We need the starboard propeller of a small survey boat: 4 a year. Seen from astern it turns clockwise to drive ahead, and it also has to pull astern. Speed is 3,000 rpm, torque 2 N m with peaks of 3, thrust 110 N, in sea water with bits of ice.

Take the axis as datum, z forward from the front of the fixed motor base.
- The motor's magnet bell, 54 mm across, reaches from z = -22 to -56. Its aft face has two M3 threads at x = ±16, and four 7 mm water holes at radius 16, 25 degrees either side of the vertical.
- The fixed hub ahead is 60 mm across and ends at z = -20. Arms behind it reach back to z = -32.
- The duct's bore is 116 mm.
- A tail cone 60 mm across sits on your aft face and shares the two screws.

Pitch comes first. At 3,000 rpm, 95 mm gives 4.75 m/s, enough above the 3.7 m/s jet that 110 N needs through this duct. Three blades follow that helix out to a radius of 56.5 mm, which leaves 1.5 mm to the duct.

Their sections are the same on both faces, because the propeller also runs astern. Edges 1.6 mm thick survive ice better than sharp ones. With a third of the thrust on each blade, the root, about 38 mm wide and 4.6 mm thick, sees some 7 MPa.

The hub is a cup that slips over the magnet bell with 0.2 mm of play, so the bell centres it. It is 60 mm across, in line with the hub ahead, and starts 1.5 mm behind it. Two screws through its 4 mm end carry 3 N m as 94 N each, and four holes pass the cooling water.

It is printed solid in PETG on the hub's end, faired and balanced by hand, and painted with epoxy.

CAD program (FreeCAD, mm):

```python
"""Right propeller. Three blades on a hub that cups the magnet bell."""

import math
import FreeCAD as App
import Part
from FreeCAD import Vector

SIDES = (-1, 1)
CLEAR = {3: 3.4, 4: 4.5, 5: 5.5, 6: 6.6, 8: 9}


def cos(angle):
    return math.cos(math.radians(angle))


def sin(angle):
    return math.sin(math.radians(angle))


HUB_R = 30
HUB_L = 20
PRINT_PLAY = 0.2
FLUSH_D = 7
BELL_D = 54
BELL_END = -56
PROP_SCREW = 16
PROP_R, PROP_PITCH, PROP_BLADES, BLADE_Z, BLADE_EDGE, PROP_END_T = 56.5, 95, 3, -48, 1.6, 4
BLADE = [(20, 32, 5.4), (33, 40, 4.4), (45, 44, 3.4), (58, 40, 2.6)]  # radius, chord, thickness


def bore(d, depth, x=0, y=0, z=0):
    """A flat-bottomed hole, down from the given place."""
    return Part.makeCylinder(d / 2, depth, Vector(x, y, z - depth))


PROP_SCREWS = [(side * PROP_SCREW, 0) for side in SIDES]
FLUSH_HOLES = [(side * PROP_SCREW * cos(angle), side * PROP_SCREW * sin(angle)) for angle in (65, 115) for side in SIDES]


def blade():
    """Its sections lie at the angles of one helix; the tip is trimmed to the duct."""
    sections = []
    for r, chord, thickness in BLADE:
        angle = math.degrees(math.atan2(PROP_PITCH, 2 * math.pi * r))
        place = App.Placement(Vector(r, 0, BLADE_Z), App.Rotation(Vector(1, 0, 0), angle))
        a, b, c, d, low, high = [
            place.multVec(Vector(0, y, z))
            for y, z in (
                (-chord / 2, -BLADE_EDGE / 2),
                (chord / 2, -BLADE_EDGE / 2),
                (chord / 2, BLADE_EDGE / 2),
                (-chord / 2, BLADE_EDGE / 2),
                (0, -thickness / 2),
                (0, thickness / 2),
            )
        ]
        sections.append(Part.Wire([
            Part.Arc(a, low, b).toShape(),
            Part.LineSegment(b, c).toShape(),
            Part.Arc(c, high, d).toShape(),
            Part.LineSegment(d, a).toShape(),
        ]))
    duct = Part.makeCylinder(PROP_R, -2 * BELL_END, Vector(0, 0, 2 * BELL_END))
    duct.rotate(Vector(0, 0, 0), Vector(0, 0, 1), 180)  # keeps the seam off the blade tip
    return Part.makeLoft(sections, True, False).common(duct)


one_blade = blade()
blades = [
    one_blade.rotated(Vector(0, 0, 0), Vector(0, 0, 1), 60 + i * 360 / PROP_BLADES)
    for i in range(PROP_BLADES)
]
hub = bore(2 * HUB_R, -HUB_L - 1.5 - BELL_END + PROP_END_T, z=-HUB_L - 1.5)
part = hub.multiFuse(blades).removeSplitter()

part = part.cut(bore(BELL_D + 2 * PRINT_PLAY, -BELL_END))
for x, y in PROP_SCREWS:
    part = part.cut(bore(CLEAR[3], PROP_END_T, x, y, BELL_END))
for x, y in FLUSH_HOLES:
    part = part.cut(bore(FLUSH_D, PROP_END_T, x, y, BELL_END))

result = part.removeSplitter()
Part.show(result)
```
